A welding robot's cable harness leaves the turret through a window in its side, and this part closes the window and holds the harness's elbow fitting. Take the window's centre as datum: it is 108 x 52 mm in a flat pad of 140 x 70, with M5 threads at ±61 and ±28. The fitting sits 29 mm toward the rear, on the long centre line. It has a 33.8 mm spigot, a flange 60 across and 4 thick, and three M4 x 8 screws on a 52 circle, at 10, 130 and 250 degrees from the forward direction, counter-clockwise as seen from outside. The harness swings with the arm, and a snag may pull 200 N along the plate, 19 mm above it. Spatter and dust must stay out. 400 a year.

The job is a flat cover with one fitting on it, so I laser cut it from mild steel and tap it in a jig. It follows the pad, 140 x 70 with 8 mm corners, which leaves 9 mm of seat beside the window and 16 at its ends.

The thickness comes from the threads. The fitting's M4 x 8 screws pass 4 mm of flange and have 4 mm left, so a 4 mm plate uses all of it, nearly six turns, and nothing stands out behind.

A 200 N snag, 19 mm up, makes 3.8 N m. Across the 34 mm hole 36 mm of plate remains, so the stress is 3,800 / (36 × 4² / 6) = 40 MPa, far below the steel's 235. Four 5.5 mm holes take the M5 screws, and powder coat keeps off rust. The 34 mm hole and the M4 threads are plugged while it goes on: 0.08 mm a side would leave the spigot only 0.04 mm of play, and would clog the threads. Liquid gasket on the seat round the window, and under the fitting's flange, keeps out spatter and dust.

The part in build123d (millimetres):

```python
"""Harness plate.

It lies flat, with the window's centre at the origin and its back on Z = 0; X is forward, Y down and Z out of the turret.
HATCH_Y, HATCH_AT, HATCH_FACE and HATCH_PORT are places on the turret: X forward, Y left and Z up, from its turning axis at floor level."""

import math
from typing import NamedTuple
from build123d import *

X = Vector(1, 0, 0)
Y = Vector(0, 1, 0)
PITCH = {3: 0.5, 4: 0.7, 5: 0.8, 6: 1, 8: 1.25, 10: 1.5}
CLEAR = {3: 3.4, 4: 4.5, 5: 5.5, 6: 6.6, 8: 9, 10: 11}


class Holes(NamedTuple):
    """A pattern of holes in a face, whose normal points out of the metal."""
    face: Plane
    spots: list
    d: float
    depth: float
    kind: str = "through"  # through, blind, tap, tap through, ream, ream blind (to its floor), ream through
    sink: float = 0  # depth of a counterbore
    sink_d: float = 0
    fine: float = 0  # pitch of a fine thread
    proud: float = 0  # how far cast metal stands above the face

    @property
    def pitch(self):
        return self.fine or PITCH[self.d]

    @property
    def places(self):
        return [self.face.location * Pos(u, v) for u, v in self.spots]


def face(at, out, along=X):
    return Plane(at, x_dir=along, z_dir=out)


def polar(radius, angle):
    return radius * math.cos(math.radians(angle)), radius * math.sin(math.radians(angle))


def ring(circle, count, start=0):
    return [polar(circle / 2, start + 360 * k / count) for k in range(count)]


def grid(us, vs):
    return [(u, v) for u in us for v in vs]


HATCH_Y = 100
HATCH_AT = (-114, 344)
HATCH_SIZE = (140, 70)
HATCH_THICK = 4
HATCH_FACE = face((HATCH_AT[0], HATCH_Y, HATCH_AT[1]), Y)
HATCH_SCREWS = Holes(HATCH_FACE, grid((-61, 61), (-28, 28)), 5, 8, "tap")
PORT_D = 34
FITTING_BOLTS = ring(52, 3, 60)
HATCH_PORT = face((-143, HATCH_Y + HATCH_THICK, HATCH_AT[1]), Y, Vector(polar(1, -70)[0], 0, polar(1, -70)[1]))
HATCH_PORT_SCREWS = Holes(HATCH_PORT, FITTING_BOLTS, 4, HATCH_THICK, "tap through")


def outline(corners):
    """A flat shape from its corners (u, v) or (u, v, radius)."""
    shape = Face(Wire.make_polygon([(u, v, 0) for u, v, *_ in corners]))
    for u, v, *radius in corners:
        if radius:
            shape = shape.fillet_2d(radius[0], [shape.vertices().sort_by_distance((u, v, 0))[0]])
    return shape if shape.normal_at().Z > 0 else -shape


def oblong(u0, u1, v0, v1, radius=0):
    return outline([(u, v, radius) if radius else (u, v) for u, v in ((u0, v0), (u1, v0), (u1, v1), (u0, v1))])


def centred(size, radius=0, at=(0, 0)):
    return oblong(at[0] - size[0] / 2, at[0] + size[0] / 2, at[1] - size[1] / 2, at[1] + size[1] / 2, radius)


def disc(radius, at=(0, 0)):
    return Face(Wire.make_circle(radius, Plane((*at, 0))))


def broken(profile):
    """A turned outline (r, z) in which (r, z, c) is a corner with a chamfer."""
    points = []
    for k, (r, z, *chamfer_size) in enumerate(profile):
        for other in (profile[k - 1], profile[(k + 1) % len(profile)]) if chamfer_size else ():
            step = (Vector(*other[:2]) - Vector(r, z)).normalized() * chamfer_size[0]
            points.append((r + step.X, z + step.Y))
        if not chamfer_size:
            points.append((r, z))
    return points


def half_section(profile):
    return Plane.XZ * outline(broken(profile))


def turned(profile, plane=Plane.XY):
    return plane * Solid.revolve(half_section(profile), 360, Axis.Z)


def drilled_depth(holes):
    """How deep the drill's full diameter goes."""
    if holes.kind == "tap":
        return holes.depth + 2 * holes.pitch
    return holes.depth + {"ream": 1, "blind": 0, "ream blind": 0}.get(holes.kind, 0.5)


def drill_size(holes):
    if "tap" in holes.kind:
        return round(holes.d - holes.pitch + 0.01, 1)
    return holes.d - (0.1 if holes.d < 5 else 0.2 if holes.d < 13 else 0.5) if "ream" in holes.kind else holes.d


def drill(*patterns):
    """Cuts patterns of holes in the piece that is being built."""
    for holes in patterns:
        r, core, top = holes.d / 2, drill_size(holes) / 2, holes.proud
        mouth = [(holes.sink_d / 2, top), (holes.sink_d / 2, -holes.sink), (r, -holes.sink)] if holes.sink else [(r, top)]
        if "through" in holes.kind:
            end = [(r, -drilled_depth(holes)), (0, -drilled_depth(holes))]
        else:
            point_angle = 118 if "blind" in holes.kind else 140
            end = [(r, -holes.depth), (core, -holes.depth), (core, -drilled_depth(holes)), (0, -drilled_depth(holes) - core / math.tan(math.radians(point_angle / 2)))]
        with Locations(*holes.places):
            add(turned(list(dict.fromkeys([(0, top), *mouth, *end]))), mode=Mode.SUBTRACT)


def pierced(shape, *patterns):
    """A blank with round holes: (spots, diameter) for each pattern."""
    return (shape - [disc(d / 2, at) for spots, d in patterns for at in spots]).face()


def on_plate(holes, thick, spots=None):
    """The same holes, in a plate that lies flat."""
    return holes._replace(face=Plane.XY.offset(thick), spots=spots or holes.spots)


def hatch_spot(point):
    return tuple(HATCH_FACE.to_local_coords(point))[:2]


def hatch_blank():
    return pierced(centred(HATCH_SIZE, 8), (HATCH_SCREWS.spots, CLEAR[5]), ([hatch_spot(HATCH_PORT.origin)], PORT_D))


HATCH_THREADS = on_plate(HATCH_PORT_SCREWS, HATCH_THICK, [hatch_spot(place.position) for place in HATCH_PORT_SCREWS.places])

with BuildPart() as plate:
    extrude(hatch_blank(), HATCH_THICK)
    drill(HATCH_THREADS)

result = plate.part
```
